We need the top section of a steering servo, 1,500 a year. It holds the upper ends of three gear shafts and hangs the whole servo from its mounting plate.

Heights are from the servo's underside, x from its middle. The case below ends at 38.6, 62 x 30 mm, with four 3.97 mm spigots, 1.2 high and tapped M2.5, at (±28, ±12.2). An O-ring of 0.7 mm cord lies in its top face and seals against our part; its groove is 1 mm wide and follows an oval with 14.1 mm radii about x = ±16. Three seats start at 47.5:
- x = 16: ball bearing 8 x 22 x 7, 780 N at stall
- x = -0.45: flanged bush, 6 mm outside and 5.2 long, about 600 N
- x = -14.45: ball bearing 4 x 11 x 4, 220 N

The 8 mm output shaft leaves through the top with an 8 x 1 O-ring; its spline starts at 57. Wheels of 26, 23.1 and 22.2 mm turn below the seats. The mounting plate's top face is at 42.7, with screws on 71 x 18.8 mm in grommets for 5.8 mm holes. Expect dust, splashes and knocks.

The three seats set the gear centres, so they are bored in the same clamping, from below, in a piece milled from 6061-T6. It is anodised with the seats masked, which keeps their fits. The ball-bearing seats are 0.012 mm under the bearings' size and end at shoulders. Between the bush and the large bearing 2.45 mm of metal remains behind the lead-ins.

Over the output bearing a 20.8 mm boss holds the O-ring in a 9.7 mm gland. On the 8 mm shaft that squeezes the 1 mm cord by 0.15.

The ears are 4 mm thick and reach 80 mm over all. Their grommet holes are open to the ends by 3 mm slots, so a grommet slips in sideways. The roof is pocketed to save mass, but a cross rib and a spine, both 3 mm wide, still tie the bearing bosses to the walls. Reamed seats 1.5 mm deep take the spigots, and the screw heads sit in counterbores at 46.

CAD program (CadQuery, mm):

```python
"""Gear cover."""

import cadquery as cq

LENGTH, WIDTH, CORNER_R = 62, 30, 0.5
UPPER_JOINT = 38.6
SHOULDER = 54.5
OUTPUT_X = 16
EDGE = 0.3  # chamfer of edges and lead-ins
SLOPE = 5.9  # the gear cover's motor end, at 45 degrees
PLATEAU_TOP, PLATEAU_R, PLATEAU_END, PLATEAU_CORNER = 55.5, 13.7, -24.5, -21.1
BOSS_TOP, BOSS_D, SHAFT_HOLE_D = 57, 20.8, 8.3
EAR_SPAN, EAR_UNDERSIDE, EAR_TOP, EAR_R, EAR_PLAIN = 80, 42.7, 46.7, 2.5, 2
MOUNT_X, MOUNT_Y, GROMMET_D, GROMMET_SLOT, EAR_HOLE_D = 35.5, 9.4, 5.8, 3, 4.4
SCREW_X, SCREW_Y, COUNTERBORE_D = 28, 12.2, 4.7
CASE_CLEARANCE = 2.9
TOP_SCREW_SEAT = 46
COVER_ROOM_R = 13.4
SPIGOT_D = 4
SPIGOT_REAMED = 1.5
SPIGOT_DRILLED = 2
SECOND_PINION_TEETH, THIRD_WHEEL_TEETH, THIRD_WHEEL_MODULE = 11, 45, 0.5
THIRD_PINION_TEETH, OUTPUT_WHEEL_TEETH, OUTPUT_WHEEL_MODULE = 11, 36, 0.7
MIDDLE_X = OUTPUT_X - OUTPUT_WHEEL_MODULE * (OUTPUT_WHEEL_TEETH + THIRD_PINION_TEETH) / 2
MOTOR_X = MIDDLE_X - THIRD_WHEEL_MODULE * (THIRD_WHEEL_TEETH + SECOND_PINION_TEETH) / 2
FIRST_LENGTH, THIRD_LENGTH = 4.1, 10.25
FLOAT = 0.05
BREAK = 0.15
# Bearings: outside diameter, width, outer land
UPPER_BEARING = (22, 7, 17.6)  # 608, static rating 1370 N
PINION_BEARING = (11, 4, 8.8)  # 694, static rating 350 N
SEAT_PRESS, RELIEF = 0.012, 0.2  # seats are bored to N7, and relieved over the inner ring
BUSH_D = 6
FLANGE = 0.3
COVER_BUSH_REAMED, COVER_BUSH_DRILLED, REAM_STOCK = 5.4, 5.9, 0.2
DECK = 32.4
FIRST_Z = DECK + FLANGE + FLOAT
THIRD_Z = FIRST_Z + FIRST_LENGTH + FLOAT
CEILING = THIRD_Z + THIRD_LENGTH + FLOAT + FLANGE
ROOF, ROOF_FILLET = 53.7, 1.7
ROOF_STEPS = [(52.6, -24.6, COVER_ROOM_R), (ROOF, -22, 12.2)]  # level, motor end, half width
ROOF_BOSSES, ROOF_RIB = [(MOTOR_X, 13.6), (MIDDLE_X, 9), (OUTPUT_X, 25)], 3  # place and diameter; width
SEAL_GLAND_D = 9.7
SEAL_GLAND_TOP = 56.1
CASE_SCREWS = [(sx * SCREW_X, sy * SCREW_Y) for sx in (1, -1) for sy in (1, -1)]
UP = (True, True, False)


def level(z):
    return cq.Workplane("XY", origin=(0, 0, z))


def bore(part, x, y, points):
    """Cuts a stepped hole, given as (diameter, level) pairs, in a part."""
    outline = [(0, points[0][1]), *[(d / 2, z) for d, z in points], (0, points[-1][1])]
    tool = cq.Workplane("XZ", origin=(x, y, 0)).polyline(outline).close().revolve(360, (0, 0, 0), (0, 1, 0))
    return part.cut(tool)


def oval(z, radius, height):
    """The gear room, and the roof pockets before they are trimmed."""
    return level(z).slot2D(2 * OUTPUT_X + 2 * radius, 2 * radius).extrude(height)


def roof_pocket(end, half_width, height):
    """A roof pocket, drawn smaller by the fillet radius all round and then grown to round its corners."""
    inset = ROOF_FILLET
    rib = ROOF_RIB + 2 * inset
    trim = level(CEILING).center(end + inset, 0).box(
        OUTPUT_X - end - 2 * inset, WIDTH, height, centered=(False, True, False))
    core = (
        oval(CEILING, half_width - inset, height)
        .intersect(trim)
        .cut(level(CEILING).rect(LENGTH, rib).extrude(height))
        .cut(level(CEILING).center(MIDDLE_X, 0).rect(rib, WIDTH).extrude(height))
    )
    for x, d in ROOF_BOSSES:
        core = core.cut(level(CEILING).center(x, 0).circle(d / 2 + inset).extrude(height))
    return core.faces("<Z").wires().toPending().offset2D(ROOF_FILLET).extrude(height, combine=False)


def bearing_seat(bearing, face, way):
    """A bored seat with its lead-in, from a face up (1) or down (-1) to its shoulder."""
    outside, width, _ = bearing
    seat = outside - SEAT_PRESS
    return [(seat + 2 * EDGE, face), (seat, face + way * EDGE), (seat, face + way * width)]


def reamed(d, face, reamed_depth, drilled_depth, edge=EDGE):
    """A reamed seat with its lead-in and the drilled hole beyond it, from a face up."""
    steps = [(d + 2 * edge, 0), (d, edge), (d, reamed_depth), (d - REAM_STOCK, reamed_depth), (d - REAM_STOCK, drilled_depth)]
    return [(across, face + depth) for across, depth in steps]


end = LENGTH / 2
crest_x = SLOPE - end
cover = (
    cq.Workplane("XZ")
    .polyline([(-end, UPPER_JOINT), (end, UPPER_JOINT), (end, SHOULDER), (crest_x, SHOULDER), (-end, SHOULDER - SLOPE)])
    .close()
    .extrude(WIDTH / 2, both=True)
    .edges()
    .filter(lambda e: e.Center().z > EAR_TOP + 1 and abs(e.Center().x - crest_x) > 0.01)
    .chamfer(EDGE)
)
cover = cover.intersect(
    level(UPPER_JOINT).rect(LENGTH, WIDTH).extrude(SHOULDER - UPPER_JOINT).edges("|Z").fillet(CORNER_R)
)

# Both ears, with the slotted holes for the mounting grommets
ear_height = EAR_TOP - EAR_UNDERSIDE
grommets = level(EAR_UNDERSIDE).rarray(2 * MOUNT_X, 2 * MOUNT_Y, 2, 2).circle(GROMMET_D / 2).extrude(ear_height)
slots = (
    level(EAR_UNDERSIDE)
    .rarray(EAR_SPAN, 2 * MOUNT_Y, 2, 2)
    .rect(EAR_SPAN - 2 * MOUNT_X, GROMMET_SLOT)
    .extrude(ear_height)
)
ears = (
    level(EAR_UNDERSIDE)
    .rect(EAR_SPAN, WIDTH)
    .extrude(ear_height)
    .edges("|Z")
    .fillet(EAR_R)
    .cut(grommets)
    .cut(slots)
    .faces(">Z")
    .edges()
    .chamfer(EDGE)
)
ears = ears.union(  # the chamfer stops short of the body
    level(EAR_UNDERSIDE).rarray(1, WIDTH - 1, 1, 2).box(LENGTH + 2 * EAR_PLAIN, 1, ear_height, centered=UP)
)

plateau = (
    level(SHOULDER)
    .moveTo(PLATEAU_CORNER, -PLATEAU_R)
    .lineTo(OUTPUT_X, -PLATEAU_R)
    .threePointArc((OUTPUT_X + PLATEAU_R, 0), (OUTPUT_X, PLATEAU_R))
    .lineTo(PLATEAU_CORNER, PLATEAU_R)
    .threePointArc((PLATEAU_END, 0), (PLATEAU_CORNER, -PLATEAU_R))
    .close()
    .extrude(PLATEAU_TOP - SHOULDER)
    .faces(">Z")
    .edges()
    .chamfer(EDGE)
)
boss = (
    level(PLATEAU_TOP)
    .center(OUTPUT_X, 0)
    .circle(BOSS_D / 2)
    .extrude(BOSS_TOP - PLATEAU_TOP)
    .faces(">Z")
    .edges()
    .chamfer(EDGE)
)
cover = cover.union(ears).union(plateau).union(boss)

for side in (1, -1):
    cover = bore(cover, side * MOUNT_X, 0, [(EAR_HOLE_D, EAR_UNDERSIDE), (EAR_HOLE_D, EAR_TOP)])
for x, y in CASE_SCREWS:
    cover = bore(cover, x, y, [(CASE_CLEARANCE, UPPER_JOINT), (CASE_CLEARANCE, TOP_SCREW_SEAT),
                               (COUNTERBORE_D, TOP_SCREW_SEAT), (COUNTERBORE_D, SHOULDER)])

# Gear room, roof pockets, seats of spigots, bush and bearings, and the O-ring's gland
cover = cover.cut(oval(UPPER_JOINT, COVER_ROOM_R, CEILING - UPPER_JOINT))
for top, motor_end, half_width in ROOF_STEPS:
    cover = cover.cut(roof_pocket(motor_end, half_width, top - CEILING))
for x, y in CASE_SCREWS:
    cover = bore(cover, x, y, reamed(SPIGOT_D, UPPER_JOINT, SPIGOT_REAMED, SPIGOT_DRILLED, BREAK))
cover = bore(cover, MIDDLE_X, 0, reamed(BUSH_D, CEILING, COVER_BUSH_REAMED, COVER_BUSH_DRILLED))
_, width, land = PINION_BEARING
cover = bore(cover, MOTOR_X, 0, [*bearing_seat(PINION_BEARING, CEILING, 1), (land, CEILING + width), (land, ROOF)])
_, width, land = UPPER_BEARING
shoulder = CEILING + width
gland = shoulder + RELIEF
cover = bore(cover, OUTPUT_X, 0, [*bearing_seat(UPPER_BEARING, CEILING, 1), (land, shoulder), (land, gland),
                                  (SEAL_GLAND_D + 2 * BREAK, gland), (SEAL_GLAND_D, gland + BREAK),
                                  (SEAL_GLAND_D, SEAL_GLAND_TOP), (SHAFT_HOLE_D, SEAL_GLAND_TOP), (SHAFT_HOLE_D, BOSS_TOP)])

result = cover
```
